Between the oil side and the water side of a plunger pump, a felt wick and a rubber lip seal sit one ahead of the other around a 20 mm ceramic plunger. One piece has to keep both in place.

The datum is the front face of the plastic sleeve that houses the wick.
- The wick's front face is 3 mm behind the datum, in a sleeve bore of 26.6 mm.
- The head's face is 3 mm ahead of it.
- The seal's back is 8 mm ahead, in a 26 mm pocket that opens at the head's face.
- The head's M10 screws pass through 11 mm holes, so the ring must also centre the head on the sleeve.
- A pan's rim lies 17 mm below the axis, the next plunger 35 mm aside.

Supply water at up to 4 bar pushes the seal back with 0.4 MPa × 217 mm² = 87 N. The plunger strokes 18 mm at 950 rpm and must never be touched. Expect water, oil and 71 °C. Yearly need: 18,000.

The load is small and the place is wet, so a moulded acetal ring does the job without rust, and can't score the ceramic if it ever touches.

It is a flange with a spigot on each side. The flange, 29.6 mm across and 2.7 mm thick, rests on the sleeve and passes the seal's 87 N into it. The rear spigot reaches 3 mm back and lies on the wick. The front one, 25.9 mm in diameter, enters the seal's pocket and ends 0.3 mm short of the seal. The flange has the same 0.3 mm to the head, so the ring can't hold the head off its joint. Each spigot has about 0.05 mm of play all round in its bore, so together they centre the head within about 0.1 mm.

The bore is 21 mm at the rear and 20.8 mm at the front, which leaves at least 0.4 mm around the plunger. The mould parts under the flange, and the outer faces taper slightly away from it.

CAD program (FreeCAD, mm):

```python
"""Seal retainer ring."""

import FreeCAD as App
import Part
from FreeCAD import Vector


FRONT = 144
SOCKET_AT = 125
WICK_X = 136.5
LOW_SEAL = (26, 5, 10.5)
WICK_T = 3
SLEEVE_D = 30
SLEEVE_L = 16


def make_retainer_ring():
    """Its flange lies on the sleeve, one spigot on the wick and the other behind the low-pressure seal."""
    flange, back = FRONT - SOCKET_AT - SLEEVE_L - 0.3, WICK_X + WICK_T / 2 - SOCKET_AT - SLEEVE_L
    nose, r = flange + LOW_SEAL[1], LOW_SEAL[0] / 2
    points = [
        Vector(10.5, 0, back),
        Vector(r - 0.2, 0, back),
        Vector(r + 0.2, 0, back + 0.8),
        Vector(r + 0.25, 0, 0),
        Vector(SLEEVE_D / 2 - 0.2, 0, 0),
        Vector(SLEEVE_D / 2 - 0.25, 0, flange),
        Vector(r - 0.05, 0, flange),
        Vector(r - 0.08, 0, nose - 0.6),
        Vector(r - 0.4, 0, nose),
        Vector(10.4, 0, nose),
    ]
    profile = Part.Face(Part.makePolygon(points + points[:1]))
    return profile.revolve(Vector(0, 0, 0), Vector(0, 0, 1), 360)


result = make_retainer_ring()
Part.show(result)
```
